A small pneumatic valve has to be mounted on top of a robot's wrist gear case. The case's top face is a strip 28 mm wide with two M5 threads on its centre line, 64 mm apart. Taking the first thread as the datum, the valve's two M3 screws lie 33 mm along and 4 mm to the rear, and 51 mm along and 16 mm to the front. The valve's body covers the strip from 28 to 56 mm along. Its screws are 20 mm long and pass 17 mm of valve. It weighs 160 g and is shaken at up to 5 g. Brass dust and splashes reach the place. One per robot, 500 a year.

The valve's screws don't match the case's threads, and one lies beyond the strip's edge, so a flat plate has to carry the pattern across. At 5 g the valve pulls with only 8 N; strength decides nothing, threads do.

Mild steel of 5 mm gives the M3 screws full threads. They reach 3 mm in, six turns, and don't touch the case below.

The plate is 80 mm long, 8 mm past each M5 screw, and both heads stay outside the valve's body so it can be taken off alone. It is 38 mm wide: 12 mm to the rear and 26 mm to the front, where the outer valve screw needs metal round it. The front corners are cut away.

It is laser-cut, drilled and tapped in a jig, then tumbled and zinc-plated against splashes.

The model, in CadQuery:

```python
"""Valve plate. z = 0 lies on the case; the first M5 thread is at (0, -66), along runs toward -y, and the front is -x."""

import cadquery as cq

CLEARANCE = {3: 3.4, 4: 4.5, 5: 5.5, 6: 6.6, 8: 9, 10: 11, 12: 13.5, 16: 18}

VALVE_PLATE_T = 5
VALVE_PLATE_BOLTS = ((0, -66), (0, -130))  # M5
VALVE_AT = (6, -108, VALVE_PLATE_T)
VALVE_BOLTS = ((-22, -9), (-2, 9))  # M3

plate = (
    cq.Workplane("XY")
    .polyline([(-26, -124), (-12, -138), (12, -138), (12, -58), (-12, -58), (-26, -92)])
    .close()
    .extrude(VALVE_PLATE_T)
    .edges("|Z")
    .fillet(4)
)

# The M3 threads for the valve, through the plate
plate = plate.faces(">Z").workplane(origin=VALVE_AT).pushPoints(VALVE_BOLTS).hole(3)

# Clearance for the M5 screws that hold the plate
plate = (
    plate.faces(">Z")
    .workplane(origin=(0, 0, VALVE_PLATE_T))
    .pushPoints(VALVE_PLATE_BOLTS)
    .hole(CLEARANCE[5])
)

result = plate
```
